- A wafer robot's arm motor turns the hollow input shaft of the shoulder reducer through a toothed belt. This part takes the belt's drive into the shaft.
- Datum: the shaft's lower end face, on its vertical axis. The shaft is 42 mm outside and 29 mm inside, with six M3 threads, 5 mm deep, on a 35.5 mm circle.
- Belt: HTD 5M, 9 mm wide, its middle 2 mm below the datum. The motor's pulley has 24 teeth and two flanges. The shaft must turn 1.5 times slower than the motor.
- A standing cable tube, 27 mm across, runs through the middle.
- The reducer's housing begins 6 mm above the datum, and a fixed plate lies 11.5 mm below it.
- The motor gives 400 W at 3,000 rpm, in both directions.
- Clean room air, 15 to 35 °C.
- 200 a year.

The ratio asks for 24 x 1.5 = 36 teeth. The motor gives 400 W / 314 rad/s = 1.27 N m, so the shaft gets 1.9 N m and the belt pulls 1.9 / 0.0286 = 66 N.

No stock pulley has this bore and seat, so I turn it from 7075 and mill the grooves. Hard anodising protects them from the belt's wear.

- The toothed rim is 10 mm wide for the 9 mm belt. Its one flange, 59 mm across, is at the bottom: the axis is vertical, so the belt can't sink off. The motor's pulley guides it upward.
- A seat of 42.03 mm, 3 mm deep, centres the pulley on the shaft.
- Six screws pass a 4 mm web. Their heads lie in a recess 4 mm deep. Standing proud, they would spin 0.5 mm from the fixed plate.
- The 29 mm bore continues the shaft's and leaves 1 mm round the cable tube.

The part in CadQuery (millimetres):

```python
"""Shoulder pulley, upright. Its lower face lies on z = 0; the brief's datum, the shaft's lower end face, is at z = 8."""

from math import pi
import cadquery as cq

LEAD_IN = 0.5
SLIP = 0.03  # play of a pulley on its shaft or pilot; the bores are masked from the coat
BELT_PITCH, BELT_LAND, BELT_TOOTH, TOOTH_R = 5, 0.57, 2.06, 1.49  # HTD 5M
GROOVE_R = 1.56
GROOVE_TIP = 0.48
RING_H = 11
RING_FLANGE = 1
RING_SEAT = 8
RING_SINK = 4
SCREW_CLEARANCE = 3.4  # M3


def pitch_radius(teeth):
    return teeth * BELT_PITCH / (2 * pi)


def bore(d, mouth, end):
    """An upright seat with a lead-in at its mouth."""
    r = d / 2
    return (
        cq.Workplane("XZ")
        .polyline([(0, end), (r, end), (r, mouth - LEAD_IN), (r + LEAD_IN, mouth), (0, mouth)])
        .close()
        .revolve(360, (0, 0, 0), (0, 1, 0))
    )


def groove_centre(count):
    return pitch_radius(count) - BELT_LAND - BELT_TOOTH + TOOTH_R


def teeth(count, z, groove=GROOVE_R):
    """The toothed rim of a pulley, with a groove on +x."""
    tip = pitch_radius(count) - BELT_LAND
    rim = (
        cq.Sketch()
        .circle(tip)
        .parray(groove_centre(count), 0, 360, count)
        .circle(groove, mode="s")
        .reset()
        .vertices()
        .fillet(GROOVE_TIP)
        .reset()
    )
    return cq.Workplane("XY", origin=(0, 0, z[0])).placeSketch(rim).extrude(z[1] - z[0])


def ring_pulley(count, hole, groove=GROOVE_R):
    """Flanged only on its face at z = 0; the motor's pulley has both flanges"""
    return (
        cq.Workplane("XY")
        .circle((round(2 * pitch_radius(count)) + 2) / 2)
        .extrude(RING_FLANGE)
        .union(teeth(count, (RING_FLANGE, RING_H), groove))
        .cut(cq.Workplane("XY").circle(hole / 2).extrude(RING_H))
    )


count = 36
hole = 29
pilot = 42
pcd = 35.5
groove = GROOVE_R

sink = cq.Workplane("XY").circle((pcd + 6.5) / 2).extrude(RING_SINK)
screw_holes = (
    cq.Workplane("XY", origin=(0, 0, RING_SINK))
    .polarArray(pcd / 2, 0, 360, 6)
    .circle(SCREW_CLEARANCE / 2)
    .extrude(RING_SEAT - RING_SINK)
)

pulley = (
    ring_pulley(count, hole, groove)
    .cut(bore(pilot + SLIP, RING_H, RING_SEAT))
    .cut(sink)
    .cut(screw_holes)
)

result = pulley
```
